Two parallel tubes of a trumpet's main slide are tied by a cross rod. Each rod end needs a fitting that joins it to its tube.

- Tubes: 14 mm outside, thin-walled, axes 70 mm apart.
- Rod: 4 mm across and 47 mm long, square to both tubes and centred between them.
- The tubes are lined up on a jig before the rod is fixed, so the rod must be able to shift 0.5 mm endwise until then.
- Load: at worst 20 N across the rod, at the fitting's mouth.
- The joint must spread this load over the thin tube.
- It is in plain view on a premium instrument, handled with damp hands.
- 6,000 a year.

A round boss on a spreading base would waste much bar if machined, and 6,000 a year pays for a die. I cast it in CC754S brass, solid, and drill the hole afterwards in a jig.

The base is a faceted diamond, 10.5 mm along the tube and about 10 mm across, hollowed to the 14 mm tube. It spreads the load and gives the solder its area.

The boss is 5.4 mm across and 9 mm high. Its 4.05 mm hole is 5 mm deep. The rod's end lies 4.5 mm from the tube, so it engages 4.5 mm and keeps 0.5 mm to the floor for lining up.

The drilled wall is 0.68 mm, which would be thin to cast but is easily left by a drill. With 20 N at the mouth, the boss bends by 20 × 7.6 / 15.5 = 10 MPa just above the base.

CAD program (FreeCAD, mm):

```python
"""Brace socket."""

import FreeCAD as App
import Part
from FreeCAD import Vector

SLEEVE_D = 14
PLAY = 0.05
ROD_D = 4
BASE = (10.5, 10)
SOCKET_D = 5.4
SOCKET_H = 9
SOCKET_DEPTH = 5
BASE_H = 1.4


def host(d):
    """The tube under a foot: its crest runs along x through the origin."""
    return Part.makeCylinder(d / 2, 60, Vector(-30, 0, -d / 2), Vector(1, 0, 0))


def diamond(width, z):
    points = [
        Vector(BASE[0] / 2, 0, z),
        Vector(0, width / 2, z),
        Vector(-BASE[0] / 2, 0, z),
        Vector(0, -width / 2, z),
    ]
    return Part.makePolygon(points + points[:1])


def boss_on_base(d, height, tube):
    """A round boss on a faceted diamond base that sits on the tube."""
    base = Part.makeLoft(
        [diamond(BASE[1], -BASE[1] / 4), diamond(BASE[1] - 2, BASE_H)], True, True
    )
    boss = Part.makeCylinder(d / 2, height)
    return base.fuse(boss).cut(tube)


hole = True

socket = boss_on_base(SOCKET_D, SOCKET_H, host(SLEEVE_D))
if hole:
    socket = socket.cut(
        Part.makeCylinder((ROD_D + PLAY) / 2, SOCKET_DEPTH, Vector(0, 0, SOCKET_H - SOCKET_DEPTH))
    )

result = socket
Part.show(result)
```
